In a cold head's cylinder, filled with dry helium, this part moves 25 mm at 72 rpm between a space at 300 K and one at 80 K, and carries a bed of bronze screens, 55.9 mm across and 74 mm long, between two 3 mm porous discs. From its lower end face as datum, a plate closes the top at 101 mm with a 55.9 × 3 mm spigot and three M4 screws on a 66 mm circle, and an 11.6 mm rod that pulls a second displacer ends 1 mm below the datum, with a 4 mm cross pin at 6 mm below. The cylinder's bore is 80 mm, but 80.2 mm and copper for 30 mm above its floor, where the gas must give up its cold; the datum comes within 1 mm of that floor, whose 32 mm central opening also feeds the second stage, the axial load is at most 42 N, and 300 are needed a year.

One end is 220 K warmer than the other, so the body must conduct badly. Phenolic laminate leaks about 0.3 W/m·K × 2,513 mm² × 220 K / 83 mm = 2 W through its wall; stainless steel would leak some forty times as much. It is turned from laminated rod to 79.6 mm, which leaves 0.2 mm to the tube and 0.3 mm to the copper.

The bed's bore is 56 mm. The 11.8 mm wall round it has room for the plate's M4 threads.

The lower end is closed. Gas leaves through six 5 mm side ports, 12 mm up, into a gutter 6 mm wide, and has to sweep down the narrow gap along the copper. An open end would let it pass the copper by. A 2 mm recess under the lower porous disc spreads the gas over the bed.

The rod is held in a 24 mm eye, 12 mm long. In the 32 mm opening it leaves 4 mm all round for the second stage's gas. The pin presses on it with 42 N / 48 mm² = 0.9 MPa.

CAD program (CadQuery, mm):

```python
"""First displacer."""

import cadquery as cq

PITCH = {3: 0.5, 4: 0.7, 5: 0.8, 6: 1, 8: 1.25, 10: 1, 12: 1.75, 14: 1.5, 16: 1, 18: 1, 24: 1.5}
DEEP = dict(base=8.5, cap=8.5, gland=8, lid=14, corner=13, plate=11, elbow=10, stay=12.5, earth=9, yoke=11.7, safety=10)  # blind threads
MOUNT_Z = 444
HEAD_FLANGE_T = 10
BORE_1 = 80
STATION_1_Z = 284
STATION_T = 12
FUNNEL_L = 6
FLOOR_1 = STATION_1_Z + STATION_T + FUNNEL_L
AXIS_Z = 525
BASE_Z = MOUNT_Z + HEAD_FLANGE_T - AXIS_Z
BASE_SPIGOT = 8
THROW = 12.5
END_GAP = 1
ROD_D = 12
PISTON_PLAY = 0.4
EYE_D = 24
EYE_L = 12
EYE_PIN = 4
BED_1 = 56
PLATE_T = 16
PLATE_PCD = 66
PISTON_FLOOR = 18
WELL_1 = 24
SIDE_PORT_1 = 5
SIDE_PORTS = 6
SIDE_PORT_Z = 12
GUTTER_W = 6
GUTTER_T = 1
WELL_Z = SIDE_PORT_Z - GUTTER_W / 2
PLENUM, LEDGE = 2, 1.5  # a recess behind the lower porous disc spreads the gas over the whole bed
PISTON_1_Z = FLOOR_1 + END_GAP + THROW
PLATE_Z = AXIS_Z + BASE_Z - BASE_SPIGOT - END_GAP - THROW - PLATE_T
PISTON_1_L = PLATE_Z - PISTON_1_Z


def top(z):
    return cq.Workplane("XY", origin=(0, 0, z))


def boss(d, z0, z1):
    return top(z0).circle(d / 2).extrude(z1 - z0)


def core(m):
    return round(m - PITCH[m] + 0.01, 1)


def tapped(body, m, depth, z, pcd, count, start):
    for d, length in ((m, depth), (core(m), depth + 3 * PITCH[m])):
        body = body.copyWorkplane(top(z)).polarArray(pcd / 2, start, 360, count).hole(d, length)
    return body


def cold_end(body, d, bed, well, port):
    """The end is closed: gas leaves the bed sideways into a gutter, and sweeps the narrow gap along the copper station."""
    gutter = top(WELL_Z).circle(d / 2).circle((d - PISTON_PLAY) / 2 - GUTTER_T).extrude(GUTTER_W)
    body = (
        body.cut(boss(bed - 2 * LEDGE, PISTON_FLOOR - PLENUM, PISTON_FLOOR))
        .cut(boss(well, WELL_Z, PISTON_FLOOR))
        .cut(gutter)
    )
    side_port = cq.Workplane("YZ", origin=(0, 0, SIDE_PORT_Z)).circle(port / 2).extrude(d / 2)
    for k in range(SIDE_PORTS):
        body = body.cut(side_port.rotate((0, 0, 0), (0, 0, 1), 360 * k / SIDE_PORTS))
    return body


part = (
    boss(BORE_1 - PISTON_PLAY, 0, PISTON_1_L)
    .union(boss(EYE_D, -EYE_L, 0))
    .cut(boss(BED_1, PISTON_FLOOR, PISTON_1_L))
)
part = cold_end(part, BORE_1, BED_1, WELL_1, SIDE_PORT_1)
part = part.cut(boss(ROD_D, -EYE_L, 0))
part = part.cut(
    cq.Workplane("YZ", origin=(0, 0, -EYE_L / 2)).circle(EYE_PIN / 2).extrude(EYE_D / 2, both=True)
)
part = tapped(part, 4, DEEP["plate"], PISTON_1_L, PLATE_PCD, 3, 90)

result = part
```
